- Sits on the pan motor of a camera robot and drives the first gear stage.
- Datum: the motor's flange face, measured along the shaft. The shaft is 24 mm in diameter and 58 mm long, with an 8 × 7 × 40 key.
- The mating wheel has 88 teeth of module 2 and lies from 50 to 64 mm, on an axis 112 mm away.
- The pair should have about 0.24 mm of play at the pitch circle.
- Torque is up to 23 N·m in both directions, at up to 4,400 rpm, with frequent reversals.
- It runs in a greased well of 60 mm bore, 67 mm deep.
- It must come off the motor again for service.
- 100 are needed a year.

A centre distance of 112 mm at module 2 leaves 24 teeth for the pinion, 52 mm over the tips. At 23 N·m the tooth force is about 960 N and the contact pressure about 640 MPa. Reversing at 4,400 rpm, soft teeth would wear and the play would grow, so it is 16MnCr5, hobbed and case-hardened, with the bore ground afterwards.

The teeth are 16 mm wide and overlap the wheel's 14 mm by 1 mm at each end. They reach past the shaft's end, so a 42 mm hub runs back along the shaft to an overall length of 46 mm and takes the key. The hub is just smaller than the 43 mm root circle, which lets the hob run out over it.

An M5 set screw through the hub presses on the key. It holds the pinion along the shaft without marking the shaft, and the pinion pulls off once it is loosened.

The model, in CadQuery:

```python
"""Swivel pinion. Z = 0 is its toothed end, 65 mm from the motor's flange face, and +Z points to the motor."""

import math
import cadquery as cq

module, teeth, end = 2, 24, 16
play = 0.24  # the play is that of the pair, on the pitch circle
shaft, key = 24, 8
keyway_top = shaft / 2 + 3.3  # From the axis to the roof of a hub's keyway, DIN 6885.
SWIVEL_PINION_HUB, SWIVEL_PINION_LENGTH, SWIVEL_SET_Z = 42, 46, 32
size = 0.3  # chamfer of the outside corners

pitch = module * teeth / 2
base = pitch * math.cos(math.radians(20))
root = pitch - 1.25 * module
tip_radius = pitch + module
step = 360 / teeth


def polar(r, angle):
    return r * math.cos(math.radians(angle)), r * math.sin(math.radians(angle))


def flank(r):
    """Half the angle that an involute tooth of 20 degrees takes up at radius r."""
    involute = lambda a: math.tan(a) - a
    pressure = math.radians(20)
    return math.degrees((math.pi / 2 - play / (2 * module)) / teeth + involute(pressure) - involute(math.acos(min(base / r, 1))))


# The round body, with its seam in a gap between two teeth
bore, hub, length = shaft / 2, SWIVEL_PINION_HUB / 2, SWIVEL_PINION_LENGTH
profile = [
    (bore + size, 0),
    (tip_radius - size, 0),
    (tip_radius, size),
    (tip_radius, end - size),
    (tip_radius - size, end),
    (hub, end),
    (hub, length - size),
    (hub - size, length),
    (bore + size, length),
    (bore, length - size),
    (bore, size),
]
piece = (
    cq.Workplane("XZ")
    .polyline(profile)
    .close()
    .revolve(360, (0, 0, 0), (0, 1, 0))
    .rotate((0, 0, 0), (0, 0, 1), 3.5 * step)
)

# The gaps of the spur gear; a tooth stands on +X
tip = tip_radius + 0.1
start = max(root, base)
radii = (root, start, (2 * start + tip) / 3, tip)
near = [polar(r, flank(r)) for r in radii]
far = [polar(r, step - flank(r)) for r in radii]
gap = (
    cq.Workplane("XY")
    .moveTo(*near[0])
    .lineTo(*near[1])
    .threePointArc(near[2], near[3])
    .lineTo(*polar(tip + module, step / 2))
    .lineTo(*far[3])
    .threePointArc(far[2], far[1])
    .lineTo(*far[0])
    .close()
    .extrude(end)
)
gaps = cq.Workplane("XY").polarArray(0, 0, 360, teeth).eachpoint(lambda loc: gap.val().moved(loc))
piece = piece.cut(gaps)

# Keyway
piece = piece.cut(cq.Workplane("XY").box(keyway_top, key, length, centered=(False, True, False)))

# Set screw
piece = piece.cut(cq.Workplane("YZ", origin=(hub, 0, SWIVEL_SET_Z)).circle(5 / 2).extrude(-10))

result = piece
```
